This part opens and shuts the outlet of a drone's granule hopper by turning about a vertical axis. Angles run anticlockwise from above.

- It turns on a fixed 17 mm hub, in a slot 1.8 mm high between the hopper's floor and the housing.
- Outlet in the floor: from −16° to 36°, 18 to 40 mm from the axis. From 36° to 74° a roof covers the slot.
- Drive: a servo pinion of 24 teeth, module 1.5, 63 mm from the axis at 75°. It can give 0.7 N m at this part.
- Travel: fully open to fully shut in a 60° anticlockwise turn.
- Chamber radius: 47 mm.
- Up to 0.25 m of granules, 0.5 to 5 mm, press on it.
- Corrosive dust; 3,000 a year.

With only 1.8 mm of height, gate and gear have to be one flat piece. Stainless sheet of 1.5 mm leaves 0.3 mm of play and resists fertiliser, and a laser cuts window, bore and teeth together.

The window matches the outlet: 52° wide, 18 to 40 mm from the axis, about 580 mm². A 60° turn carries it 8° past the outlet's edge, so the shut gate overlaps by about 4 mm at mid-radius.

The 63 mm centre distance and 24-tooth pinion call for a 60-tooth wheel. Sixty degrees use ten tooth pitches, so I cut 13 teeth, which leaves a spare at each end. Elsewhere the rim is plain, at the teeth's root. The tips reach 46.5 mm, inside the chamber.

Granules 0.25 m deep press on the window's area with about 1.4 N, which takes some 0.02 N m to move. The rest of the 0.7 N m is for caught granules.

The model, in CadQuery:

```python
"""Gate."""

import math
import cadquery as cq

MODULE = 1.5
GATE_TEETH = 60
SERVO_ANGLE = 75
GATE_T = 1.5
GATE_TRAVEL = 60
GATE_HUB = 17
OUTLET = 10
OUTLET_SPAN = 52
OUTLET_R = (18, 40)


def sin(degrees):
    return math.sin(math.radians(degrees))


def cos(degrees):
    return math.cos(math.radians(degrees))


def polar(r, degrees):
    return r * cos(degrees), r * sin(degrees)


def sector(r0, r1, middle, span, height, radius):
    """A piece of a ring, with rounded corners."""
    a, b = middle - span / 2, middle + span / 2
    return (
        cq.Workplane("XY")
        .moveTo(*polar(r1, a))
        .threePointArc(polar(r1, middle), polar(r1, b))
        .lineTo(*polar(r0, b))
        .threePointArc(polar(r0, middle), polar(r0, a))
        .close()
        .extrude(height)
        .edges("|Z")
        .fillet(radius)
    )


def gear(teeth, which, height, backlash=0.15):
    """Involute teeth of 20 degrees on their root circle; tooth 0 points to +x."""
    pitch = MODULE * teeth / 2
    base, root, tip = pitch * cos(20), pitch - 1.25 * MODULE, pitch + MODULE
    involute = lambda r: math.degrees(math.tan(math.acos(base / r)) - math.acos(base / r))
    half = lambda r: 90 / teeth - math.degrees(backlash / 2 / pitch) + involute(pitch) - involute(r)
    radii = [max(base, root - 0.2) + (tip - max(base, root - 0.2)) * k / 4 for k in range(5)]
    flanks = [[polar(r, side * half(r)) for r in radii] for side in (-1, 1)]
    tooth = (
        cq.Workplane("XY")
        .moveTo(*flanks[0][0])
        .spline(flanks[0][1:], includeCurrent=True)
        .lineTo(*flanks[1][-1])
        .spline(flanks[1][-2::-1], includeCurrent=True)
        .lineTo(*polar(root - 1, half(radii[0])))
        .lineTo(*polar(root - 1, -half(radii[0])))
        .close()
        .extrude(height)
    )
    body = cq.Workplane("XY").circle(root).extrude(height)
    for k in which:
        body = body.union(tooth.rotate((0, 0, 0), (0, 0, 1), 360 / teeth * k))
    return body


step = 360 / GATE_TEETH
gate = (
    gear(GATE_TEETH, range(-round(GATE_TRAVEL / step) - 1, 2), GATE_T)
    .rotate((0, 0, 0), (0, 0, 1), SERVO_ANGLE)
    .cut(sector(*OUTLET_R, OUTLET, OUTLET_SPAN, GATE_T, 2))
    .cut(cq.Workplane("XY").circle((GATE_HUB + 0.25) / 2).extrude(GATE_T))
)

result = gate
```
